A small tracked farm platform tows a cart by a drawbar eye 40 mm across and 40 mm thick, held by a vertical 20 mm pin. Two of these lugs, one above and one below the eye, stand out from a flat upright plate 120 x 120 mm on the machine's front and carry the pin. The machine can pull 4.4 kN at most, in any direction a turning cart takes, and the eye may rest on the lower lug with 500 N. It lives in mud and rain; 600 are needed a year.

Each lug takes half the pull, 2.2 kN, so this is a plain laser-cut plate in S235, welded to the upright plate and powder-coated. The hole is 21 mm, loose enough for a muddy pin. Its centre is 24 mm from the plate, which leaves 4 mm behind an eye of 20 mm radius.

The lug is 60 mm wide at the weld and tapers to a rounded nose, so the cart can swing without catching a corner. A sideways pull gives 2,200 x 24 = 53 N m on 4,800 mm³, or 11 MPa. The eye's weight bends the 8 mm thickness harder: 12 N m on 640 mm³ is 19 MPa. Both are low; the thickness is there for knocks. Beyond the hole 9.5 mm of steel remains, 14 MPa in shear.

CAD program (build123d, mm):

```python
"""Hitch lug."""

from functools import cache
from build123d import *

HITCH_T = 8
HITCH_REACH = 24
HITCH_HOLE = 21
HITCH = [(-30, 0), (30, 0), (22, HITCH_REACH + 20, 18), (-22, HITCH_REACH + 20, 18)]


def contour(corners, plane=Plane.XY):
    with BuildSketch(plane) as sketch:
        Polygon(*[corner[:2] for corner in corners], align=None)
        for x, y, radius in (corner for corner in corners if len(corner) == 3):
            fillet(sketch.vertices().sort_by_distance((x, y, 0))[0], radius)
    return sketch.sketch


def plate(corners, thickness, holes=()):
    """Laser-cut plate about its middle plane; holes are (x, y, diameter)."""
    with BuildPart() as part:
        extrude(contour(corners), thickness / 2, both=True)
        for x, y, diameter in holes:
            with Locations((x, y)):
                Hole(diameter / 2)
    return part.part


@cache
def make_hitch_lug():
    return plate(HITCH, HITCH_T, [(0, HITCH_REACH, HITCH_HOLE)])


result = make_hitch_lug()
```
